A ring-shaped water groove near the top of a spindle housing protects the shaft seals from a glowing disc above. The groove is open on the outside; this part closes it. Heights are from the shoulder below the groove.

- Housing: 316L, 91.9 mm in diameter from the shoulder up to its top at 25 mm
- Groove: from 3 to 20 mm
- Shoulder: 95.9 mm in diameter
- The finished housing is pushed up through a 96 mm bore
- Water at 4 bar inside, vacuum outside; no leak is allowed into the vacuum, and no rubber can be used
- 40 a year

The joint faces vacuum and heat, so it has to be welded, and 316L matches the housing. The part is a plain turned ring: 95.6 mm outside, 92 mm inside, 25 mm high.

Its bore slips over the 91.9 mm housing. It stands on the shoulder and ends flush with the top, which puts both weld seams at edges that a torch can reach. The lands of 3 and 5 mm beside the groove back it up.

The outside is smaller than the shoulder, so the sleeve does not rub when the housing passes the 96 mm bore. That leaves a 1.8 mm wall. With 5 bar across it, the hoop stress is 0.5 × 47 / 1.8 = 13 MPa. The thin wall also welds with little heat, which keeps distortion of the housing low. The bead of the lower seam has only 0.2 mm of room a side in that bore, so after welding it must be turned down to the shoulder's 95.9 mm.

CAD program (build123d, mm):

```python
"""Water sleeve. The housing's shoulder, on which it stands, lies at z = 137."""

from build123d import *

HOUSING_HIGH_D = 96
HOUSING_TOP = 162
SLEEVE_BORE = 92
SLEEVE_Z = 137
CUT = Mode.SUBTRACT


def disc(d, zs, mode=Mode.ADD, at=((0, 0),), bore=0):
    with BuildSketch(Plane.XY.offset(zs[0])) as plan:
        with Locations(*at):
            Circle(d / 2)
            if bore:
                Circle(bore / 2, mode=CUT)
    extrude(plan.sketch, amount=zs[1] - zs[0], mode=mode)


with BuildPart() as sleeve:
    disc(HOUSING_HIGH_D - 0.4, (SLEEVE_Z, HOUSING_TOP), bore=SLEEVE_BORE)

result = sleeve.part
```
